Below each loading port of our pod washer, a flap gives access to the port's drive. It folds down to the front. Three stand side by side at 703 pitch, and we need 60 a year.

Heights are in mm above the floor, widths from the flap's middle, depths from its face.
- The skin's lower edge is at 105, and the sill above begins at 685.
- Hinge pins lie level at 115, 10 deep, centred at ±258.5. Their blocks, 17 square, are welded on. They stop at 90°.
- Two clip-in latches have spindles at ±180, 634 high. Their bodies are 22 x 108, from 93 below the spindle to 15 above, and their catches sit 1.5 behind the flange.
- A keeper strip, 20 deep, runs from 655 to 685.
- Two wire ropes, 2 thick and 770 long, start from the keeper at ±280, 663 high. They must hold the open flap, not the hinges.

Somebody may lean on the open flap's edge with 200 N.

An open flap becomes a shelf, so it has to hang on its ropes. It is a pan of 1.5 mm 304, laser-cut, folded and then polished with its hinge blocks. That thickness is what the latches clip to.

The flap is 697 x 577, which leaves 6 to its neighbour and 3 to the sill. Flanges 20 deep rest on the keeper and set the face flush.

The ropes hook into 5 mm holes in the top flange, at ±280 and 11 behind the face. At 90° these holes would be 794 from the keeper's, so the 770 ropes go taut before the hinges reach their stops. The ropes then pull at a lever of 402 about the pins. With the flap's own 55 N, each takes (200 x 567 + 55 x 278) / (2 x 402) = 160 N. On the edge of the hole that is 160 / (2 x 1.5) = 53 N/mm².

The latch openings are 22.4 x 108.4, 0.2 clear all round.

The model, in build123d:

```python
"""Front flap, shut. The origin is in the middle of its face, 393.5 above the floor; y points up and z to the front."""

from build123d import *

def span(size, middle=0):
    return (middle - size / 2, middle + size / 2)


def size_of(limits):
    return limits[1] - limits[0]


def grid(xs, ys, zs=0):
    """All points of those coordinates; each is a number or several."""
    xs, ys, zs = (v if isinstance(v, (tuple, list)) else (v,) for v in (xs, ys, zs))
    return [(x, y, z) for x in xs for y in ys for z in zs]


NY = (0, -1, 0)
SKIRT_Z = 105
SKIN = 1.5
PAN = 20
DOOR_GAP = 3
POST = 50
SILL_Z = 735
FLAP_PITCH, FLAP_LATCHES_X = 703, span(360)
LATCH_IN = 48
LATCH_L = 118
ADD, CUT = Mode.ADD, Mode.SUBTRACT


def facing(at, way, across=None):
    """A place whose z points that way."""
    return Location(Plane(origin=at, z_dir=way, x_dir=across))


def block(xs, ys, zs, r=0, about=Axis.Z, mode=ADD):
    """A box between limits, its edges along one axis rounded."""
    (x0, x1), (y0, y1), (z0, z1) = sorted(xs), sorted(ys), sorted(zs)
    box = Solid.make_box(x1 - x0, y1 - y0, z1 - z0, Plane((x0, y0, z0)))
    add(box.fillet(r, box.edges().filter_by(about)) if r else box, mode=mode)


def boss(d, points, way, length, mode=ADD):
    with Locations(*[facing(p, way) for p in (points if isinstance(points, list) else [points])]):
        Cylinder(d / 2, length, align=(Align.CENTER, Align.CENTER, Align.MIN), mode=mode)


def drill(d, points, way, depth):
    boss(d, points, way, depth, CUT)


def folded(outside, t, plane, limits, r=None):
    """Sheet bent along an outside line of square corners that all turn left; the inside radius is r, or one thickness."""
    points, r = [Vector(*p) for p in outside], r or t
    lefts = [Vector(-(b - a).Y, (b - a).X).normalized() * t for a, b in zip(points, points[1:])]
    inside = [points[0] + lefts[0], *(p + a + b for p, a, b in zip(points[1:], lefts, lefts[1:])), points[-1] + lefts[-1]]
    with BuildSketch(plane.offset(limits[0]), mode=Mode.PRIVATE) as section:
        with BuildLine():
            Polyline(*points, *inside[::-1], close=True)
        make_face()
        for corners, radius in ((inside[1:-1], r), (points[1:-1], r + t)):
            fillet([v for v in section.vertices() if any((Vector(v) - c).length < 1e-6 for c in corners)], radius)
    extrude(section.sketch, limits[1] - limits[0], dir=plane.z_dir)


def pan(width, height, depth=PAN, sheet=SKIN):
    """A skin panel: face on z = 0, four flanges folded back, corners relieved."""
    for size, length, plane in ((width, height, Plane.XZ), (height, width, Plane.YZ)):
        folded([(size / 2, -depth), (size / 2, 0), (-size / 2, 0), (-size / 2, -depth)], sheet, plane, span(length - 4 * sheet))


def latch_cutout(x, y):
    block(span(22.4, x), (y - LATCH_L + 24.8, y + 15.2), (-SKIN, 0), 3, mode=CUT)


FLAP_W, FLAP_Z = FLAP_PITCH - 2 * DOOR_GAP, (SKIRT_Z, SILL_Z - POST - DOOR_GAP)
STAYS_X = span(560)
STAY_HOLE = 5
STAY_IN = 11

with BuildPart() as flap:
    pan(FLAP_W, size_of(FLAP_Z))
    for x in FLAP_LATCHES_X:
        latch_cutout(x, size_of(FLAP_Z) / 2 - LATCH_IN)
    drill(STAY_HOLE, grid(STAYS_X, size_of(FLAP_Z) / 2, -STAY_IN), NY, SKIN)

result = flap.part
```
